Job: carry the foot of a coil spring on a swinging wheel arm, and strike the rubber stop at the top of the arm's travel.

Measure from the arm's pivot with the arm at rest. The spring's axis is vertical, 51 mm from the pivot. Its lower end lies 5 mm below pivot level; the coil is 37 mm inside and up to 56 mm outside. The arm's two side plates are 6 mm thick with inner faces 50 mm apart, and their top edges lie 11 mm below pivot level. Inside the spring hangs a polyurethane stop, 30 mm across. Its flat, level lower face is 20.5 mm above pivot level on the same axis. The arm must meet it after swinging up 15°.

Spring and stop together press with up to 8.8 kN. The piece works in salt slush. Eight per vehicle, 240 a year.

At the stop the arm is tilted by 15°, so a flat-topped seat would dig one edge into the rubber. I give the spigot a cone with a 15° flank instead. At full swing that flank lies level on the stop. The cone runs up to a 12 mm flat, 17 mm above the side plates.

The base is a disc 58 mm across and 6 mm thick, which fills the height between side plates and spring. It spans their 50 mm gap and is welded to both. Beside the spigot it bends by 4.4 kN × 8 mm = 35 N m; over 47 x 6 mm that gives 125 MPa, safe in mild steel.

The spigot is 34 mm across, so the coil has 1.5 mm of room all round, and below the cone it stands 8 mm up into the spring. All of it is turned from one bar in one chucking, parted off and coated with the arm.

The model, in CadQuery:

```python
"""Spring seat. The spigot's cone lies level on the stop at the top of the arm's swing.

The z axis is the spring's, 51 mm from the arm's pivot; z = 0 is the base's underside, 11 mm below pivot level.
"""

import math
import cadquery as cq

ARM_SWING = 15
SEAT_D = 58
SEAT_T = 6
SEAT_SPIGOT = (34, 8)
ANVIL_D = 12

ANVIL_H = SEAT_T + SEAT_SPIGOT[1] + (SEAT_SPIGOT[0] - ANVIL_D) / 2 * math.tan(math.radians(ARM_SWING))

d, h = SEAT_SPIGOT
swing = math.radians(ARM_SWING)

# Half section (r, z), with a 0.5 chamfer on the seat's rim and 1 on the spigot's, measured along the faces
spring_seat = (
    cq.Workplane("XZ")
    .polyline([
        (0, 0),
        (SEAT_D / 2, 0),
        (SEAT_D / 2, SEAT_T - 0.5),
        (SEAT_D / 2 - 0.5, SEAT_T),
        (d / 2, SEAT_T),
        (d / 2, SEAT_T + h - 1),
        (d / 2 - math.cos(swing), SEAT_T + h + math.sin(swing)),
        (ANVIL_D / 2, ANVIL_H),
        (0, ANVIL_H),
    ])
    .close()
    .revolve(360, (0, 0, 0), (0, 1, 0))
)

result = spring_seat
```
